- Fills the gap between a wheel bearing and the 1 mm shim on the steel support beside it, on a mower's track wheels.
- Datum: the outer face of the bearing. The fixed 20 mm axle ends 7 mm beyond it, and the part must end level with the axle.
- Bearing: 6204, sealed. Its fixed inner ring is 28.6 mm across; the part mustn't touch anything outside that.
- Shim: 28 mm wide, with a 13 mm slot for the axle's bolt, open at one end.
- Side load: at most 2.9 kN, the pull of a 418 kg machine across a 45 degree bank, if one wheel took it all.
- No rotation. Mud and water get in.
- 3,600 a year, fitted by hand.

This is a plain ring, and its length is what counts: 7 mm, so that shim, axle end and ring meet in one plane.

The outside is 27 mm, which keeps it 0.8 mm inside the edge of the inner ring and off the seal. The bore is 20.2 mm, so it slips over the axle by hand.

After 0.5 mm chamfers the end faces run from 21.2 to 26 mm, an area of 178 mm². The shim's slot leaves 33 mm² of one face bare, so the worst side load presses that face with 2,900 / 145 = 20 MPa, which any steel bears. So I choose by machining: free-cutting 11SMnPb30 bar, drilled, turned and parted off on an automatic lathe, with both faces square to the bore.

The chamfers on all four edges also mean that it fits either way round. Zinc plating keeps it from rusting onto the axle.

The part in CadQuery (millimetres):

```python
"""Wheel spacer."""

import cadquery as cq

WHEEL_HUB_W = 56
BEAM_W = 80
BEAM_T = 4
SHIM_T = 1  # drawn with one at each end of the axle; none to four an axle take up 2 mm each way in the width between the supports
AXLE_L = BEAM_W - 2 * BEAM_T - 2 * SHIM_T

outer = 27
bore = 20.2
length = (AXLE_L - WHEEL_HUB_W) / 2

tube = (
    cq.Workplane("XY")
    .circle(outer / 2)
    .circle(bore / 2)
    .extrude(length)
    .edges("%CIRCLE")
    .chamfer(0.5)
)

result = tube
```
